- Carries a bearing, two encoder heads and a heat block inside a robot joint.
- Datum: the joint's axis; x toward the side branch, angles from x.
- Three posts with M3 threads, on a 66 mm circle at 90°, 210° and 330°; they also lead heat away.
- Flanged bearing: 21 mm outside, 3.2 mm deep under its flange.
- One read head on each face, at 255°; a shared pair of M2 screws, 25.8 mm out and 6 mm to each side.
- Heat block on top: M3 screws at (21.6, 13.6) and (17.1, 21.4).
- Brake solenoid, 13 mm across, passes at 150°, 28.5 mm out.
- Wires rise outside at radius 38.3, up to 1.7 mm thick. At 0° their plugs, up to 7 mm wide, need a way up from radius 33.
- 1,200 a year.

This is a flat plate with holes and two notches in its edge, so it is laser cut from 5052 sheet. Only the holes that need accuracy or thread are worked afterwards.

It is 4 mm thick: the bearing needs 3.2 mm under its flange, the heat block's M3 screws want thread, and heat has to spread out to the posts. The bearing's bore is reamed 0.01 mm under size, since it centres the output encoder's shaft in relation to the head.

The disc is 73 mm across. That leaves 1.8 mm of metal outside the post holes and 0.9 mm to the thickest wires.

A slot 13.6 mm wide, open to the edge, lets the solenoid through with 0.3 mm each side, so the plate can be lifted off without removing the brake. A notch 9 mm wide at 0° passes the plugs. Both heads share one pair of through holes, which keeps them in line with each other.

The model, in FreeCAD:

```python
"""Large encoder plate. Carries the flanged bearing, both read heads and the heat block. Its notch at 0 degrees lets the wires' plugs up past it."""

import FreeCAD as App
import Part
from FreeCAD import Vector

CLEARANCE = {2: 2.4, 2.5: 2.9, 3: 3.4}
LIGHT_PRESS = 0.01
TRACK_W = 3.5
SOLENOID_D = 13
ENCODER_PLATE_T = 4
HEAD_SCREWS = (7.5, 6)
BLOCK_SCREWS = ((1, -25.5), (10, -25.5))
POST_ANGLES = (90, 210, 330)
MOTOR_ANGLE, BRAKE_ANGLE, ENCODER_ANGLE = 120, 150, 255
BUS_BEND, PLUG_TAIL = 5.6, 0.4

# Arm drive board
board_r = 37
post_r = 33
lead_r = board_r + 1.3  # Leads rise past the edge at this radius.
LEAD_NOTCH_L, LEAD_NOTCH_W, LEAD_NOTCH_ROUND = 12, 9, 1

# Radii
tube_bearing_d = 21
track_r = 21
boss_r = track_r - TRACK_W
pin_r = track_r + 1 + SOLENOID_D / 2
head_r = boss_r + 0.8


def turn(angle):
    return App.Rotation(Vector(0, 0, 1), angle)


def circle_of(r, angles):
    """Places on a bolt circle."""
    return [turn(a).multVec(Vector(r, 0, 0)) for a in angles]


STAGE = turn(MOTOR_ANGLE)  # the frame of the power stage and its heat block
BLOCK_HOLES = [STAGE.multVec(Vector(x, y, 0)) for x, y in BLOCK_SCREWS]
HEAD_HOLES = [turn(ENCODER_ANGLE).multVec(Vector(head_r + HEAD_SCREWS[0], side * HEAD_SCREWS[1], 0)) for side in (-1, 1)]


def drill(d, depth, places):
    return [Part.makeCylinder(d / 2, depth, place) for place in places]


def lead_notch():
    """Where a thick lead comes up behind its plug."""
    x = lead_r - BUS_BEND - PLUG_TAIL + 0.5
    notch = Part.makeBox(LEAD_NOTCH_L, LEAD_NOTCH_W, ENCODER_PLATE_T, Vector(x, -LEAD_NOTCH_W / 2, 0))
    corners = [e for e in notch.Edges if e.BoundBox.ZLength > ENCODER_PLATE_T / 2]
    return notch.makeFillet(LEAD_NOTCH_ROUND, corners)


def solenoid_notch(r):
    w = SOLENOID_D / 2 + 0.3
    a, b = Vector(pin_r, w, 0), Vector(pin_r, -w, 0)
    c, d = Vector(r + 5, -w, 0), Vector(r + 5, w, 0)
    outline = Part.Wire([
        Part.Arc(a, Vector(pin_r - w, 0, 0), b).toShape(),
        Part.LineSegment(b, c).toShape(),
        Part.LineSegment(c, d).toShape(),
        Part.LineSegment(d, a).toShape(),
    ])
    notch = Part.Face(outline).extrude(Vector(0, 0, ENCODER_PLATE_T))
    return notch.rotated(Vector(0, 0, 0), Vector(0, 0, 1), BRAKE_ANGLE)


r = post_r + 3.5
plate = Part.makeCylinder(r, ENCODER_PLATE_T)
plate = plate.cut(solenoid_notch(r))
plate = plate.cut(lead_notch())
plate = plate.cut(Part.makeCylinder((tube_bearing_d - LIGHT_PRESS) / 2, ENCODER_PLATE_T))
plate = plate.cut(
    drill(CLEARANCE[3], ENCODER_PLATE_T, circle_of(post_r, POST_ANGLES))
    + drill(CLEARANCE[2], ENCODER_PLATE_T, HEAD_HOLES)
    + drill(3, ENCODER_PLATE_T, BLOCK_HOLES)
)

result = plate
Part.show(result)
```
